The remote for our toy is a ball of 39 mm radius. Its lower half is a green base with a flat rim at the equator; on top sits a yellow plate with the keys. Between them goes a green band, which is yours. Heights are from the ball's centre.

The base's wall is 2 mm. Four lugs stand 2 mm above its rim, with outer faces 36.8 mm from the axis. On the left and right the base has the lower half of a lens-shaped field, 0.5 mm proud, 62 mm long at the rim and 10 mm deep in the middle. The plate's lower edge is curved: 25.2 mm high at the left and right, 15.6 mm at front and back, following a cylinder of 71.3 mm radius that lies from left to right. Screws pull plate and base together.

Centred on the equator are a round side key needing a 9.5 mm hole, on the left as the child points the remote, and a window 14 × 5.6 mm, at the front. The tips of four oval keys come close under the plate's edge, 33 mm from the axis at 58° either side of left and right.

The remote weighs 130 g and is dropped from 0.85 m. Output: 60,000 a year.

Because the plate and base are screwed to each other, the band needs no fixing of its own: it is clamped between them. It is a plain ring of the ball's skin in ABS, with the base's 2 mm wall so that the rims match. The base's lugs centre it from inside.

The lower edge lies flat on the equator, which is also the mould's parting. Above it the sphere only narrows, so the ring draws straight up with no side cores. The side key's hole and the window are cut as halves, open at that edge. The base has the other halves, and both pieces go in as the shells close.

The upper edge follows the plate's cylinder, so the two meet all round and the clamping force is shared. The inner corner is relieved where the oval keys' tips and their play pass.

On the left and right a lens-shaped field stands 0.5 mm proud as a grip and frames the side key.

The part in FreeCAD (millimetres):

```python
"""Ball band."""

import math
import FreeCAD as App
import Part
from FreeCAD import Vector

WALL = 2  # the same as the base's
FAR = 45  # reach of features that end in the skin
SEAM_DEEP = 0.4
RELIEF = 0.5  # height of the side fields
BALL = 39
PLATE_EDGE = (25.2, 15.6)
OVAL_KEY_AT = 27.5
OVAL_KEY_TURNS = (58, 122, 238, 302)
OVAL_KEY = [(7, 0, 1.5), (0, 3.7, 8.5), (-7, 0, 1.5), (0, -3.7, 8.5)]
KEY_PLAY = 0.25
SIDE_KEY, SIDE_FIELD = 9, (31, 10)
EMITTER_WINDOW = (14, 5.6)


def slope(degrees):
    return math.tan(math.radians(degrees))


def polar(radius, degrees, about=(0, 0)):
    return about[0] + radius * math.cos(math.radians(degrees)), about[1] + radius * math.sin(math.radians(degrees))


def ball(radius):
    """A ball whose seam runs clear of the side fields, keys and window."""
    return Part.makeSphere(radius).rotated(Vector(0, 0, 0), Vector(0, 0, 1), 75)


def above_plate_edge():
    side, end = PLATE_EDGE
    reach = math.sqrt(BALL ** 2 - end ** 2)
    radius = (reach ** 2 + (side - end) ** 2) / (2 * (side - end))
    low = side - radius + math.sqrt(radius ** 2 - FAR ** 2)
    a, b = Vector(-FAR, -FAR, low), Vector(-FAR, FAR, low)
    arc = Part.Arc(a, Vector(-FAR, 0, side), b).toShape()
    rest = Part.makePolygon([b, Vector(-FAR, FAR, 60), Vector(-FAR, -FAR, 60), a])
    return Part.Face(Part.Wire([arc] + rest.Edges)).extrude(Vector(2 * FAR, 0, 0))


def oval_key_outline(z):
    """The rounded outline of an oval key's hole at a height; it has its size at 28."""
    grow = KEY_PLAY + slope(0.55) * (28 - z)
    tip = math.degrees(math.atan2(OVAL_KEY[0][0], OVAL_KEY[1][1]))
    bends = []
    for k, (u, v, r) in enumerate(OVAL_KEY):
        half = 90 - tip if k % 2 else tip
        centre = polar(-r / math.cos(math.radians(half)), 90 * k, (OVAL_KEY_AT + u, v))
        bends.append([Vector(*polar(r + grow, 90 * k + t, centre), z) for t in (-half, 0, half)])
    edges = []
    for a, b in zip(bends, bends[1:] + bends[:1]):
        edges += [Part.Arc(*a).toShape(), Part.LineSegment(a[-1], b[0]).toShape()]
    return Part.Wire(edges)


def plate_holes():
    key = Part.makeLoft([oval_key_outline(15), oval_key_outline(45)], True, True)
    return [key.rotated(Vector(0, 0, 0), Vector(0, 0, 1), a) for a in OVAL_KEY_TURNS]


def equator_cuts():
    """Seats of the side key and of the emitters' window, half in each shell."""
    key = Part.makeCylinder(SIDE_KEY / 2 + KEY_PLAY, 7)
    key.Placement = App.Placement(Vector(BALL - 5, 0, 0), App.Rotation(Vector(0, 1, 0), 90))
    long, high = (size + 2 * 0.08 for size in EMITTER_WINDOW)
    window = Part.makeBox(long, 7, high, Vector(-long / 2, -BALL - 2, -high / 2))
    window = window.makeFillet(high / 2 - 0.3, [e for e in window.Edges if e.BoundBox.YLength > 6])
    return [key, window]


def side_fields():
    """The raised, lens-shaped fields at both sides."""
    long, high = SIDE_FIELD
    a, b = Vector(-FAR, -long, 0), Vector(-FAR, long, 0)
    lens = Part.Face(Part.Wire([Part.Arc(a, Vector(-FAR, 0, high), b).toShape(), Part.LineSegment(b, a).toShape()]))
    return lens.extrude(Vector(2 * FAR, 0, 0)).common(ball(BALL + RELIEF)).cut(ball(BALL - SEAM_DEEP)).Solids


band = ball(BALL).cut(ball(BALL - WALL)).common(Part.makeBox(100, 100, 50, Vector(-50, -50, 0)))
band = band.multiFuse(side_fields())
for tool in [above_plate_edge(), *equator_cuts(), *plate_holes()]:
    band = band.cut(tool)

result = band.removeSplitter()
Part.show(result)
```
